Design the connection between a steam chamber and its bursting disc. The chamber's back wall is 5 mm stainless plate, and the disc comes with a weld stub of 12 mm outside diameter and 8 mm bore. The connection's axis lies 14 mm below the chamber's lid, which overhangs the wall's outer face by 9 mm. Before the disc goes on, the chamber is proof tested at 41 bar with this point capped; afterwards the disc is welded on from outside, all round. In service it sees steam at up to 28 bar and 231 °C. Yearly need: 1,200.

The disc's stub settles the section: 12 mm outside with a 2 mm wall gives the same 8 mm bore, so the two butt without a step. That is a stock size of 304 tube, which only needs sawing square and tumbling to take off the burrs. At the 41 bar test the hoop stress is highest at the bore, and by the thick-wall formula it is 4.1 x (6² + 4²) / (6² - 4²) = 10.7 MPa there, so pressure doesn't decide the wall.

The length is the free choice. At 30 mm, the neck passes through the 5 mm wall and stands 25 mm proud. This puts the disc's weld 16 mm behind the lid's overhang, where a torch can go all round it, and leaves a plain round end for the test cap. There is no thread, since the permanent joint is a weld.

CAD program (FreeCAD, mm):

```python
"""Disc neck."""

import FreeCAD as App
import Part
from FreeCAD import Vector

DISC_D = 12
NECK_WALL = 2
NECK_L = 30

d = DISC_D
wall = NECK_WALL
length = NECK_L

outer = Part.makeCylinder(d / 2, length)
bore = Part.makeCylinder(d / 2 - wall, length)

result = outer.cut(bore)
Part.show(result)
```
